A small drone needs 800,000 rotor shafts a year. Heights run up from the shaft's lower end.

Two bronze bushes with 1.54 mm bores guide it, at 0.1 to 2.6 mm and 11.45 to 13.95 mm. Between them a plastic gear, 3.0 to 11.45 mm, is pressed on from below. The shaft then goes up through the upper bush, and a plastic rotor hub is pressed on above, with its foot at 14.03 mm. Both plastic bores will be moulded 0.05 mm under your diameters.

Torque reaches 4.5 mN m in flight, and briefly 19 mN m if a blade is blocked. A blade strike may add 5 N sideways at 20 mm. The hub's bore ends at 18.2 mm; below, there is 0.3 mm of room. Damp grass must not rust it.

Both plastic parts must hold without glue, so the shaft is knurled where they grip. That raises a problem at the top: a knurl on the full 1.5 mm would not pass the 1.54 mm bush. I therefore draw the upper end down to 1.4 mm, starting just under the hub's foot. The gear's knurl never has to pass a bush and stays on 1.5 mm.

The thin end is the weak place. A 5 N strike acts 6 mm above it: 30 N mm over a section modulus of 0.27 mm³ gives about 110 MPa, well within hard-drawn 304. A blocked blade adds 19/0.54 = 35 MPa of shear. The steel also resists damp.

The length is 17.9 mm, which uses the hub's bore and leaves 0.3 mm at its end. Ends are chamfered 0.2 mm to start the presses. Cutting from wire and forming tip and chamfers in a die wastes almost nothing; turning would be slower at this number.

The model, in OpenSCAD:

```openscad
// Rotor shaft. Its lower end lies at z = -0.4, so heights here are 0.4 mm less than in the brief.

$fn = 96;

shaft_diameter = 1.5;
shaft_tip = 1.4;
shaft_ends = [-0.4, 17.5];
bush_length = 2.5;
upper_bush = 11.05;
end_float = 0.08;
hub_foot = upper_bush + bush_length + end_float;

module shaft_profile() {
    low = shaft_ends[0];
    high = shaft_ends[1];
    r = shaft_diameter / 2;
    tip = shaft_tip / 2;
    edge = 0.2;
    polygon([
        [0, low],
        [r - edge, low],
        [r, low + edge],
        [r, hub_foot - edge],
        [tip, hub_foot],
        [tip, high - edge],
        [tip - edge, high],
        [0, high]
    ]);
}

module shaft() {
    rotate_extrude() shaft_profile();
}

shaft();
```
